- Job: the long member of a robot's upper arm, between two welded end pieces.
- End pieces: each is Ø108 outside, with a spigot Ø97.92 that reaches 6.4 mm into this part.
- Length between the two weld rings: 392.5 mm. Each ring is Ø108 × Ø98.
- The robot's payload puts 123 N across and 103 Nm of bending on the elbow end. Under it that end may tilt by at most 0.4 mrad against the other.
- Peak load: 433 Nm in bending.
- A wiring harness with 8.4 mm square plugs runs through the middle.
- The outside shows, and gets dust and spatter. Every kilogram here loads the shoulder.
- 4,000 a year.

Stiffness and the spigots settle the wall. The seats are bored to Ø98, so the stock's bore must be smaller, or they won't clean up round. Tube of Ø108 × 6 mm has a Ø96 bore: 1 mm a side to cut, and 5 mm left at the weld.

Its second moment is 2.51 × 10⁶ mm⁴. The payload tilts the end by (FL²/2 + ML) / EI = 0.29 mrad, inside the 0.4 allowed. The peak moment gives 11 MPa at the bored seat, so strength decides nothing.

6061-T6 welds to the end pieces and keeps the tube at 2.0 kg. It is sawn from drawn or extruded stock, then both ends are faced and bored 8 mm deep, with a short taper back to the raw bore. Nothing else needs cutting.

The part in build123d (millimetres):

```python
"""Upper tube."""

from collections import defaultdict, namedtuple
from dataclasses import dataclass
from build123d import *

UPPER_ARM = 612.7
EDGE = 0.3
PITCH = {3: 0.5, 4: 0.7, 5: 0.8, 6: 1, 8: 1.25, 10: 1.5}
BAND_WALL = 1
BAND_STRETCH = 0.0125
BAND_SEAT = 1
GAP = 0.5
SPIGOT = 2.5
COLLAR_PLUG = 10
RIB = 3.5
O_RING_DEPTH = 0.75
PLATE_SPIGOT = 4
PLATE_FLANGE = 2
PLATE_LIP = 2.5
COVER_FLANGE = 2.5
COVER_WALL = 2.5
COVER_BOSS = 1.5
ROOF = 4
PAD_FITTED = 0.4
STAR = 1.5
WASHER = 1
SHIM = 0.8
PIN_R = 2.5
PIN_HEAD = 2.2
PIN_FLOAT = 0.3
MAGNET_RING = 2
RING_HUB = 3
READER = 2.5
READER_SIZE = (5, 10)
READER_GAP = 0.7
RING_NUT = 2
RING_PITCH = 0.5
BOARD_RISE = 20  # above the rear bearing
BOARD = 1.6
BRIDGE_RISE = 11
TIE_REACH = 4
TIE_WIDTH = 2.5
Plug = namedtuple("Plug", "name depth width columns rows pitch pin")
ARM_HARNESS = Plug("Harness", 8.4, 8.4, 2, 2, 4.2, 1.8)


@dataclass(eq=False)
class Module:
    """One size of joint module."""
    name: str
    r: float  # skin: radius, wall, output end, port shoulder, band width
    wall: float
    end: float
    port: float
    band: float
    rim: float  # cap: height and slope of its rim and of its top, taper, corner
    rim_slope: float
    top: float
    top_slope: float
    taper: float
    corner: float
    cap_wall: float
    post_r: float  # standoffs: radius, and the length at each angle
    posts: dict
    slide: float  # connection: slide ring, pilot, neck, lip, bore
    pilot_r: float
    neck_r: float
    lip_r: float
    lip: float
    bore_r: float
    clamp_screw: tuple  # thread, length, radius, seat
    dowel: float
    gear_z: float  # gear: face of the circular spline; catalogue sizes
    floor: float
    gear_size: int
    gear_r: float
    gear_height: float
    gear_pitch_r: float
    spline_r: float
    spline_height: float
    spline_pitch_r: float
    teeth_r: float
    screw: int
    gear_screw: int
    output_screw: int
    cord: float  # the O-rings on the gear's two faces: cord and bores
    land_ring: float
    spline_ring: float
    stator_r: float  # motor
    rotor_r: float
    stack: float
    coil: float
    shaft_r: float  # shaft, its bearings, seals and key
    shaft_bore_r: float
    shoulder_r: float
    bearing: tuple  # name, outside radius, width, inner ring's radius
    seal_r: float
    output_seal_r: float
    seal: float
    key: tuple  # side, length, depth in the shaft
    circlip: tuple  # groove's radius, thickness, width
    star_r: float  # brake, encoders, wires
    nut_r: float
    disc: tuple  # the clutch's disc spring: outside, bore, thickness, free and fitted height
    shim_r: float
    flat_r: float
    ring_r: float
    tube_bore_r: float
    tube_seat_r: float
    tube_bearing: tuple
    board_screws: tuple
    motor_angle: float
    plug: Plug
    wire: float
    tube_wire: float
    lead: float
    lead_hole: int
    kt: float  # Nm an ampere, low enough for full speed on 42 V, and the phase current's peak
    amps: float
    rated: float
    peak: float
    speed: float

    def __post_init__(self):
        self.band_r = self.r - BAND_WALL
        self.band_grip = round(BAND_STRETCH * self.band_r, 1)
        self.shoulder = self.end + self.band  # where the next piece's skin begins
        self.clamp = self.band - BAND_SEAT - self.slide - 2 * GAP
        self.nose = BAND_SEAT + GAP + self.clamp / 2 if self.lip else self.band - self.slide - GAP
        self.seam_z = self.nose - self.shoulder
        self.land_z = self.gear_z + self.gear_height
        self.web_z = self.land_z + 1 + self.wall
        self.seal_z = self.land_z - 1
        self.front_z = self.seal_z + 2
        self.stack_z = self.web_z + 2 + self.coil
        self.rear_z = self.stack_z + self.stack + self.coil + max(2, 9 - self.bearing[2])
        self.sleeve_r = self.stator_r + RIB
        self.sleeve_z = self.rear_z + PLATE_SPIGOT
        self.plate_z = self.rear_z + self.bearing[2] + PLATE_LIP
        self.pin_z = self.plate_z + PIN_FLOAT
        self.star_z = self.pin_z + PIN_HEAD + GAP
        self.washer_z = self.star_z + STAR
        self.shim_z = self.washer_z + WASHER + self.disc[4]
        self.nut_z = self.shim_z + SHIM
        self.board_z = self.rear_z + self.bearing[2] + BOARD_RISE
        self.shaft_top = self.board_z - READER - READER_GAP
        self.motor_ring_z = self.shaft_top - MAGNET_RING
        self.motor_ring_bore_r = self.shaft_bore_r + 1
        self.cover_r = self.post_r - 4
        self.cover_bore_r = self.cover_r - COVER_WALL
        self.cover_z = self.sleeve_z + PLATE_FLANGE
        self.post_z = self.cover_z + COVER_FLANGE
        self.roof_z = self.board_z - PAD_FITTED
        self.ceiling_z = self.roof_z - ROOF
        self.tie_z = self.ceiling_z - TIE_WIDTH
        self.boss_r = self.tube_bearing[1] + COVER_BOSS
        self.board_top = self.board_z + BOARD
        self.board_r = self.post_r + 4
        self.board_screw_at = self.cover_bore_r - 3.5
        self.ring_z = self.board_top + READER + READER_GAP
        self.tube_r = self.shaft_bore_r - 1
        self.tube_foot = self.seam_z + (SPIGOT + GAP if self.lip else 1 - COLLAR_PLUG)
        self.tube_bearing_z = self.ring_z - GAP - self.tube_bearing[2]
        self.ring_nut_z = self.ring_z + RING_HUB
        self.tube_thread_z = self.ring_nut_z - 1.5 * RING_PITCH
        self.tube_top = self.ring_nut_z + RING_NUT + GAP
        self.bridge_z = self.board_top + BRIDGE_RISE
        self.bridge_at = self.ring_r + 4
        self.cam_top = self.gear_z + self.key[1] + 5
        self.cam_foot = self.gear_z + 2.5
        self.key_z = self.cam_top - 2 - self.key[1] / 2
        self.groove = self.cord * O_RING_DEPTH
        self.pin_at = self.star_r + PIN_R + GAP
        self.socket_at = self.ring_r + 7
        self.reader_at = self.ring_r - READER_SIZE[0] / 2
        self.lead_at = self.stator_r - 3 - self.lead / 2
        self.wire_at = self.cover_r + TIE_REACH


LARGE = Module("large", r=75.5, wall=4.5, end=80, port=81, band=15, rim=59, rim_slope=19, top=91, top_slope=5, taper=3, corner=12, cap_wall=2.5,
               post_r=64, posts={30: 65, 90: 60, 150: 55, 210: 55, 270: 60, 330: 65},
               slide=2.5, pilot_r=56, neck_r=61, lip_r=64.5, lip=2.7, bore_r=52, clamp_screw=(4, 16, 69.5, 8), dowel=3,
               gear_z=-74, floor=6, gear_size=32, gear_r=71, gear_height=36, gear_pitch_r=66, spline_r=55, spline_height=14,
               spline_pitch_r=50, teeth_r=41, screw=5, gear_screw=35, output_screw=16, cord=1.5, land_ring=116, spline_ring=85,
               stator_r=57.5, rotor_r=36, stack=26, coil=8,
               shaft_r=12.5, shaft_bore_r=9, shoulder_r=15, bearing=("6005", 23.5, 12, 16), seal_r=16, output_seal_r=16, seal=4,
               key=(3, 10, 1.8), circlip=(11.45, 1.2, 3), star_r=31, nut_r=11, disc=(50, 25.4, 0.9, 2.1, 1.7), shim_r=17.5, flat_r=11.5,
               ring_r=19.5, tube_bore_r=6.5, tube_seat_r=7.5, tube_bearing=("6702", 10.5, 4, 9), board_screws=(75, 165, 300),
               motor_angle=120, plug=ARM_HARNESS, wire=3, tube_wire=3, lead=3, lead_hole=12, kt=0.17, amps=35, rated=330, peak=433, speed=120)
MEDIUM = Module("medium", r=58.5, wall=4, end=62, port=62, band=14, rim=41, rim_slope=22, top=71, top_slope=5, taper=4.5, corner=11, cap_wall=2.2,
                post_r=48, posts={45: 40, 135: 32, 225: 32, 315: 40},
                slide=2.5, pilot_r=42.5, neck_r=47, lip_r=49.5, lip=2.3, bore_r=38.5, clamp_screw=(3, 12, 53.5, 6.5), dowel=2.5,
                gear_z=-55.5, floor=5, gear_size=25, gear_r=55, gear_height=29, gear_pitch_r=51, spline_r=42.5, spline_height=10,
                spline_pitch_r=38.5, teeth_r=32, screw=4, gear_screw=30, output_screw=12, cord=1.5, land_ring=89, spline_ring=66,
                stator_r=42.5, rotor_r=26, stack=24, coil=5,
                shaft_r=12.5, shaft_bore_r=9, shoulder_r=14, bearing=("6805", 18.5, 7, 14.4), seal_r=16, output_seal_r=16, seal=4,
                key=(3, 10, 1.8), circlip=(11.45, 1.2, 3), star_r=31, nut_r=11, disc=(50, 25.4, 0.75, 1.8, 1.5), shim_r=17.5, flat_r=11.5,
                ring_r=19.5, tube_bore_r=6.5, tube_seat_r=7.5, tube_bearing=("6702", 10.5, 4, 9), board_screws=(45, 145, 315),
                motor_angle=90, plug=ARM_HARNESS, wire=2.4, tube_wire=2, lead=2.4, lead_hole=10, kt=0.11, amps=25, rated=150, peak=204, speed=180)
TubeEnd = namedtuple("TubeEnd", "size tube_r wall seat_r rim flare length")
UPPER_SECTION = (54, 6, 49)
ROOT_FLARE = TubeEnd(LARGE, *UPPER_SECTION, 15, 30.5, 33)
ELBOW_COLLAR = TubeEnd(MEDIUM, *UPPER_SECTION, 9.5, 15, 28)
TUBE_SPIGOT = 8
FILLER = 1.6
UPPER_TUBE = UPPER_ARM - sum(e.size.port + e.size.nose + e.length + FILLER for e in (ROOT_FLARE, ELBOW_COLLAR))
DOWN = (Align.CENTER, Align.CENTER, Align.MAX)


def section(profile):
    """Half section about Z through (r, z); a third number chamfers that corner, a fourth rounds it."""
    corners = []
    for k, p in enumerate(profile):
        if len(p) == 3:
            here = Vector(p[:2])
            corners += [here + (Vector(q[:2]) - here).normalized() * p[2] for q in (profile[k - 1], profile[(k + 1) % len(profile)])]
        else:
            corners.append(Vector(p[:2]))
    with BuildSketch(Plane.XZ) as sketch:
        with BuildLine():
            Polyline(corners, close=True)
        make_face()
        for r, z, _, radius in (p for p in profile if len(p) == 4):
            fillet(sketch.vertices().sort_by_distance((r, z, 0))[0], radius)
    return sketch.sketch


def seats(holes, proud=0):
    """Places for the screws of these holes, their heads so far outside the mouth."""
    return [Plane(h.at - h.along * proud, z_dir=-h.along).location for h in holes]


def drill(holes):
    """Cuts the holes in the part that is being built."""
    alike = defaultdict(list)
    for h in holes:
        alike[h[2:]].append(h)
    for (d, depth, kind, sink, fine), group in alike.items():
        with Locations(seats(group)):
            Cylinder(d / 2, depth, align=DOWN, mode=Mode.SUBTRACT)
            if kind == "tap":
                pitch = fine or PITCH[d]
                Cylinder((d - pitch) / 2, depth + 2 * pitch, align=DOWN, mode=Mode.SUBTRACT)
            if kind == "ream":
                Cylinder(d / 2 - 0.1, depth + 0.6, align=DOWN, mode=Mode.SUBTRACT)
            if sink:
                Cone(d / 4, sink / 2, sink / 2 - d / 4, align=DOWN, mode=Mode.SUBTRACT)


def tube_profile(e, length):
    """Both ends are faced, and bored H8 for the spigots."""
    end = [(e.tube_r, 0), (e.seat_r, 0, EDGE), (e.seat_r, TUBE_SPIGOT), (e.tube_r - e.wall, TUBE_SPIGOT + 1)]
    return end + [(r, length - z, *edge) for r, z, *edge in end[::-1]]


e = ROOT_FLARE
length = UPPER_TUBE
profile = tube_profile(e, length)
holes = ()

with BuildPart() as piece:
    revolve(section(profile), Axis.Z)
    drill(holes)

result = piece.part
```
